Pool hoses do not all end in the same cuff. This adapter lets a cleaner with a 38 mm spigot take cuffs and ports of about 47, 53 and 58 mm bore.

From the face of the nut at its root, the spigot is 39.2 mm across up to 1.5 mm, then 38.3 mm up to 32 mm. It narrows to 37 mm at 37 mm, steps out to a 39 mm barb at 38 mm, and ends at 42 mm with a bore of 31.4 mm. The spigot turns and the nut does not, so keep clear of the nut.

The owner pushes the adapter on and pulls it off by hand, and pushes the hose onto it. The joint is under suction of up to 0.3 bar and must hold when the hose is tugged with 100 N. No edge inside may catch leaves. Pool water and sun; 30,000 a year.

Three cuff sizes and a fit by hand call for something soft and stepped, so this is one moulding in TPE.

Its bore is 0.5 mm smaller in diameter than the spigot at the root and 1 mm smaller from the spigot's neck on, and a groove inside takes the 39 mm barb. Whether that holds 100 N with wet faces is to be tested. At the spigot's tip the bore opens to 32 mm and then 33 mm, so the water never meets a step facing it.

Outside, three ribs of 59.6, 54 and 48 mm step down toward the tip. Each is 1 to 1.6 mm over its cuff and seals by being squeezed. Their crests are rounded, and the long slope faces the tip: a cuff meets 39 to 44° to the axis as it is pushed on, and the steep side, 50 to 59°, faces the root and resists the tug. With the foot of each rib's tip side 2.5 mm nearer the root, and the foot next to the flange 5.5 mm, a cuff would meet about 55° on its way on and slip off over 29 to 38°. Whether the cuffs hold 100 N is to be tested too. A 63.4 mm flange stops the widest cuff. The adapter starts 2 mm clear of the nut.

The injection mould has two side halves for the ribs and a core from each end. The soft groove is stripped off its core.

The model, in CadQuery:

```python
"""Hose cone. The soft stepped adapter for cuffs and ports wider than 38 mm. It is stretched over the spigot, whose barb catches in its groove.
Z runs along the axis from root to tip, and the nut's face is at Z = 511"""

from math import radians, tan
import cadquery as cq

HOSE_D = 38  # push fit for 38 mm (1 1/2 in) pool hose
SPIGOT_TO = 553
SPIGOT_BORE_R = 16.3
SHANK_R, BARB_R = (HOSE_D + 0.3) / 2, (HOSE_D + 1) / 2  # tight in the cuff all along, and 1 mm at the barb
BARB_Z, BARB_NECK_R, BARB_NECK_FROM = 549, 18.5, 543
CONE_FROM, CONE_TO, CONE_FLANGE_R, CONE_FLANGE_T = 513, 564, 31.7, 3.5
CONE_TIGHT = 0.5  # on the radius
CONE_RIBS = [(533, 29.8, 24), (544, 27, 23.2), (554.5, 24, 21.3)]  # along, crest radius, radius of the root below


def slope(angle):
    return tan(radians(angle))


def barb_line(tight=0.0):
    """The spigot's neck, barb and lead-in as (radius, along), or the bore that grips them so tightly."""
    line = [(SHANK_R, BARB_NECK_FROM), (BARB_NECK_R, BARB_Z - 1), (BARB_NECK_R, BARB_Z - 0.3), (BARB_R, BARB_Z), (BARB_R, BARB_Z + 0.6), (BARB_NECK_R - 0.3, SPIGOT_TO)]
    return [(r - tight, z) for r, z in line]


grip = SHANK_R - CONE_TIGHT + (BARB_NECK_FROM - CONE_FROM) * slope(0.5)
ribs = [(CONE_RIBS[0][2] + 1.5, CONE_FROM + CONE_FLANGE_T + 1)]
for along, crest_r, root_r in CONE_RIBS:
    below = 5 if along == CONE_RIBS[0][0] else 3.5  # short, so that the steep side faces the root and holds the cuff
    ribs += [(root_r, along - below), (crest_r, along - 1.2), (crest_r, along + 0.6)]
ribs += [(HOSE_D / 2 + 0.3, CONE_RIBS[-1][0] + 6.5)]

profile = cq.Sketch().polygon([
    *ribs, (HOSE_D / 2, CONE_TO - 0.6), (HOSE_D / 2 - 0.6, CONE_TO), (SPIGOT_BORE_R + 0.3, CONE_TO), (SPIGOT_BORE_R - 0.3, SPIGOT_TO), *barb_line(CONE_TIGHT)[::-1],
    (grip, CONE_FROM + 0.8), (grip + 0.8, CONE_FROM), (CONE_FLANGE_R - 0.8, CONE_FROM), (CONE_FLANGE_R, CONE_FROM + 0.8), (CONE_FLANGE_R, CONE_FROM + CONE_FLANGE_T - 1), ribs[0],
])
for (r, z), radius in zip(ribs[1:-1], [2, 0.9, 0.9] * len(CONE_RIBS)):
    profile = profile.reset().vertices(cq.selectors.NearestToPointSelector((r, z, 0))).fillet(radius)
profile.reset()

result = cq.Workplane("XZ").placeSketch(profile).revolve(360, (0, 0, 0), (0, 1, 0))
```
